A small underwater vehicle is held by its tether, looped round an upright stem at the stern. Design the piece that joins the foot of that stem to the sheet flange below it, inside a plastic shell whose slot of 10.5 x 18.5 mm lets only the stem through. Taking the stem's axis as datum, its aluminium foot is 10 mm wide and 18 mm long, with an M5 thread up its middle. The flange is 3 mm thick, 68 mm wide and ends 9 mm aft; it has an 11 mm hole on the axis and 4.5 mm holes 17 mm to each side, 3 mm forward. The tether pulls 150 N straight aft, 31 mm above the flange. It works in sea water; 1,500 are needed a year.

The pull tips the stem aft with 150 x 31 = 4.7 N m, and the shell must carry none of it. A flat plate does the job: 5 mm aluminium 5052-H32, cut by laser and tapped, with no bends.

An M5 screw passes up through the 5.5 mm centre hole into the stem. Its head sits in the flange's 11 mm hole. Two M4 threads, 17 mm to each side and 3 mm forward, take screws from under the flange. The plate's edge lies 8 mm aft of the axis, so these screws have 11 mm of lever: 4,700 / 11 = 430 N, or about 215 N each. The 5 mm thickness gives them 5 mm of thread.

Held flat against the stem's foot, the 46 x 18 mm plate cannot pass the shell's slot, so the stem stays captive once its M5 screw is in. The corners are rounded by 1.5 mm.

CAD program (CadQuery, mm):

```python
"""Wing anchor."""

import cadquery as cq

SIDES = (1, -1)  # port, starboard
CLEAR = {2: 2.4, 2.5: 2.9, 3: 3.4, 4: 4.5, 5: 5.5}  # clearance holes, ISO 273 medium
ANCHOR_T = 5
ANCHOR_SCREW = (17, 320)
PLINTH_Y = 323
CORE_Y = PLINTH_Y


def both(spots):
    """Port spots, each followed by its twin to starboard."""
    return [(s * x, *rest) for x, *rest in spots for s in SIDES]


def symmetric(half):
    """An outline from its right half, which runs upward."""
    return half + [(-x, y) for x, y in half[::-1]]


def wing_anchor():
    return (
        cq.Workplane("XY")
        .polyline(symmetric([(23, -10), (23, 2), (10, 8)]))
        .close()
        .extrude(ANCHOR_T)
        .edges("|Z")
        .fillet(min(ANCHOR_T * 0.6, 1.5))
        .faces(">Z")
        .workplane(origin=(0, 0, 0))
        .hole(CLEAR[5])
        .faces(">Z")
        .workplane(origin=(0, 0, 0))
        .pushPoints([(x, y - CORE_Y) for x, y in both([ANCHOR_SCREW])])
        .hole(4)
    )


result = wing_anchor()
```
